When a drone's parachute opens, three eye bolts on top of the hub take the shock. This part leads it from the eyes into the bolts of the arm clamps.

Origin on the aircraft's vertical axis, on the hub's flat top; angles run from +x.
- Eyes: M4, at radius 48 mm and 55, 125 and 270 degrees. Any one may pull up with 375 N.
- Hub bolts to use, M3: (±22.1, 70.4), (±36, 62.4), (±49.9, 54.4) and (±22.1, −70.4) mm.
- The parachute launcher stands on this part, on three M3 screws at radius 44 mm and 43, 145 and 255 degrees.
- The hub's 56 mm centre hole stays open.
- Keep clear of other bolt heads at (±36, −62.4) and (±49.9, −54.4), and of 9.4 mm battery feet at (±60, 21).
- As light as the load allows; 24 a year.

The front eye is the hard case: it sits 22 mm behind the only two bolts near it. If they carried all 375 N, the moment at the eye would be 8.4 N m. The neck there is 34 mm wide, 29.5 mm beside the eye's hole, and at 3 mm thick it sees about 190 MPa. 7075-T6 yields at about 500, which leaves margin for a shock.

A flat plate does the whole job, so it is laser-cut from 3 mm sheet and anodised, with no bends.

The outline follows the load: a broad rear with three bolts on each side for the two rear eyes, a ring round the 56 mm hole, and a narrow neck that widens to the front pair. It steps inward past the bolt heads it must avoid. Corners are rounded to 4 mm. Holes are 3.4 mm for M3 and 4.5 mm for M4, so that all its bolts pass freely.

The model, in OpenSCAD:

```openscad
// Bridle plate. Leads the canopy's opening shock from the eyes into the arm clamps.

$fn = 96;

M3_CLEAR = 3.4;
M4_CLEAR = 4.5;
CLAMP_BOLT = 16;
CLAMP_RADII = [72, 118];
PLATE_CORNER = 4;
TOP_HOLE = 56;
BRIDLE_T = 3;
BASE_R = 44;
BASE_ANGLES = [43, 145, 255];
EYE_R = 48;
EYE_ANGLES = [55, 125, 270];
BRIDLE_OUTLINE = [[28, -76], [28, -64], [17, -58], [17, -35], [28, -28], [39, -10], [41, 28], [44, 44], [59, 55], [20, 78], [11, 50]];  // right half
eps = 0.1;

// The point at a radius and angle, and to one side of that ray.
function polar(radius, angle, side = 0) =
    [radius * cos(angle) - side * sin(angle), radius * sin(angle) + side * cos(angle)];

// An outline from its right half.
function both_halves(half) =
    concat(half, [for (i = [len(half) - 1 : -1 : 0]) [-half[i][0], half[i][1]]]);

// The hub bolts that also hold the bridle plate.
function bridle_bolts() =
    let (inner = CLAMP_RADII[0])
    concat(
        [for (angle = [60, 120], k = [-1 : 1]) polar(inner, angle, k * CLAMP_BOLT)],
        [polar(inner, 240, CLAMP_BOLT), polar(inner, 300, -CLAMP_BOLT)]
    );

function base_screws() = [for (angle = BASE_ANGLES) polar(BASE_R, angle)];

// A polygon with round corners.
module outline(points, radius) {
    offset(r = -radius) offset(delta = radius)
        offset(r = radius) offset(delta = -radius)
            polygon(points);
}

module holes(points, diameter) {
    for (p = points)
        translate([p[0], p[1], -eps])
            cylinder(d = diameter, h = BRIDLE_T + 2 * eps);
}

difference() {
    linear_extrude(height = BRIDLE_T)
        outline(both_halves(BRIDLE_OUTLINE), PLATE_CORNER);
    holes([[0, 0]], TOP_HOLE);
    holes(concat(bridle_bolts(), base_screws()), M3_CLEAR);
    holes([for (angle = EYE_ANGLES) polar(EYE_R, angle)], M4_CLEAR);
}
```
